We need a shelf that carries a hot valve oven, about 3 kg in all, above an instrument's electronics. Expect some 85 °C. In mm, x runs back and y left from the case's front right corner; z is from the bench.

- Its underside, z 386, rests on flanges threaded M3 at x/y 18.5/180, 18.5/210, 190/74, 300/74.
- Rear panel: x 407, M3 screws at z 398, y 40, 200.
- M3 screws from above: lid 45/164, 155/164; bracket 198.5/150, 226.5/150; side panels, whose ledges cover its edges to y 15 and 214, 100/10.5, 45/218.5.
- Press-in posts, 7.1 mm: 60/40, 141/58, 141/117, 17/108, 35/108, 179.5/112, 245.5/112.
- Passing through: hot valve neck, 20 mm, 116/104; trap nut, 12.8 mm, 41/40; tubes with 7.3 mm nuts, 98/135, 40/148, and 52/58, whose end hooks 21 mm sideways.
- Grommets, 20 mm, for 1.5 mm edges: 215/28, 245/45, 305/45, 42/128. M4 earth stud: 120/45.
- Fan on top, blowing up, 355/47: 5 mm screws from below, 50 mm square.

500 yearly.

This is a flat tray with one bend. The side panels' ledges lie on top of its edges, so those stay flat. Only the rear edge turns up, by 20 mm, to meet the rear panel's screws. That flange runs from y 20 to 209, 5 mm clear of the ledge on the right.

The grommets ask for 1.5 mm sheet. I use DC01 steel, punched, bent and powder coated, which stands the expected 85 °C.

The valve's neck is hot, so its hole is 28 mm and leaves 4 mm of air all round. The trap nut gets 16 mm and two of the tubes 12 mm, enough for their nuts. The third tube has a hooked end, which a round hole that size would not pass. It gets a slot of 30 × 8 mm.

Screws for the lid, bracket, side panels and rear panel turn into drawn collars with 2.8 mm of thread; the sheet alone would give 1.5 mm. The front wall and partition are threaded, so their screws pass 4.2 mm holes. The fan draws air up through two rows of seven slots.

CAD program (CadQuery, mm):

```python
"""Deck."""

import math

import cadquery as cq

DEPTH, WIDTH = 410, 229
T, BEND = 1.5, 1.5  # sheet, and its inner bend radius
CORNER = T + BEND
FLANGE = 20
EDGE = 12
WAIST = 389
DECK = WAIST - T
CEILING, BACK, WALL_Y = DECK - T, DEPTH - 2 * T, 86
LEDGE_SCREW = 10.5
COLLAR_H = 1.3
PANEL_CLEAR = 4.2
SLOT_W, SLOT_H, SLOT_PITCH, ROW_PITCH = 3.2, 25.4, 6.35, 28.6
MOUNT_X, MOUNT_Y = -16, 98
MOUNT_BOLTS = [(MOUNT_X + x, MOUNT_Y + 10) for x in (33, 51)]
OVEN_X = (12, 172)
OVEN_Y = (18, 152)
OVEN_POSTS = [(60, 40), (141, 58), (141, 117)]
VALVE = (116, 104)
STATOR_AF = 36
TOP_FITTING = (41, 40)
RETURN_AT = (52, 58)
RETURN_SLOT = (RETURN_AT[0] - 26, RETURN_AT[0] + 4), (RETURN_AT[1] - 4, RETURN_AT[1] + 4)  # the bent tube drops through it
BLOCK_L = 80
LOOP = (OVEN_X[1] + 0.5 + BLOCK_L / 2, 112)  # middle of a block that stands on two of the posts, beside the oven
LOOP_BOLTS = [(LOOP[0] + x, LOOP[1]) for x in (-33, 33)]
EARTH = (120, 45)
FAN_SEAT = (355, 47)
FAN_BRACKET_Y = 162
GROMMET_D = 20
DECK_GROMMETS = [(215, 28), (245, 45), (305, 45), (42, 128)]
CLEAR_SCREWS = [
    *[(T + EDGE + 5, y) for y in (180, 210)],  # front deck
    *[(x, WALL_Y - EDGE) for x in (190, 300)],  # partition deck
]
REAR_SCREWS = [(y, CEILING + EDGE) for y in (40, 200)]
DECK_SCREWS = [
    *[(x, OVEN_Y[1] + EDGE) for x in (45, 155)],  # oven lid
    *[(LOOP[0] + x, FAN_BRACKET_Y - EDGE) for x in (-14, 14)],  # fan bracket
    (100, LEDGE_SCREW),  # right ledge
    (45, WIDTH - LEDGE_SCREW),  # left ledge
]
RISER_HOLE = 12
EXHAUST_REACH = STATOR_AF / 2 + 18
EXHAUST_RISER = (
    VALVE[0] + EXHAUST_REACH * math.cos(math.radians(120)),
    VALVE[1] + EXHAUST_REACH * math.sin(math.radians(120)),
)
DRY_PURGE_RISER = (40, 148)

top = cq.Workplane("XY", origin=(0, 0, DECK))
rear = cq.Workplane("YZ", origin=(BACK, 0, 0))

# The sheet
x0, x1 = CORNER + 0.5, BACK - CORNER
y0, y1 = CORNER + 0.5, WIDTH - CORNER - 0.5
deck = cq.Workplane("XY", origin=(x0, y0, CEILING)).box(x1 - x0, y1 - y0, T, centered=False)

# The rear flange, with its bend
bend_z = CEILING + CORNER
s = math.sqrt(0.5)
flange = (
    cq.Workplane("XZ", origin=(0, FLANGE, 0))
    .moveTo(x1, CEILING)
    .threePointArc((x1 + CORNER * s, bend_z - CORNER * s), (BACK, bend_z))
    .lineTo(BACK, CEILING + FLANGE)
    .lineTo(BACK - T, CEILING + FLANGE)
    .lineTo(BACK - T, bend_z)
    .threePointArc((x1 + BEND * s, bend_z - BEND * s), (x1, DECK))
    .close()
    .extrude(-(WIDTH - 2 * FLANGE))
)
deck = deck.union(flange)

# Drawn collars, tapped M3
for face, places in ((rear, REAR_SCREWS), (top, DECK_SCREWS)):
    deck = deck.union(face.pushPoints(places).circle((3 + T) / 2).extrude(-T - COLLAR_H))
    deck = deck.cut(face.pushPoints(places).circle(3 / 2).extrude(-T - COLLAR_H))

# Holes for screws, tubes, cables, posts and the fan
for places, d in [
    (CLEAR_SCREWS, PANEL_CLEAR),
    ([EXHAUST_RISER, DRY_PURGE_RISER], RISER_HOLE),
    ([TOP_FITTING], 16),
    ([VALVE], 28),
    (DECK_GROMMETS, GROMMET_D),
    (OVEN_POSTS + MOUNT_BOLTS + LOOP_BOLTS, 7.1),
    ([EARTH], 4),
    ([(FAN_SEAT[0] + x, FAN_SEAT[1] + y) for x in (-25, 25) for y in (-25, 25)], 5.2),
]:
    deck = deck.cut(top.pushPoints(places).circle(d / 2).extrude(-T))

# The slot for the return tube
(slot_x0, slot_x1), (slot_y0, slot_y1) = RETURN_SLOT
deck = deck.cut(
    top.center((slot_x0 + slot_x1) / 2, (slot_y0 + slot_y1) / 2)
    .rect(slot_x1 - slot_x0, slot_y1 - slot_y0)
    .extrude(-T)
)

# The fan's vents
deck = deck.cut(
    top.center(*FAN_SEAT)
    .rarray(SLOT_PITCH, ROW_PITCH, 7, 2)
    .rect(SLOT_W, SLOT_H)
    .extrude(-T)
)

result = deck
```
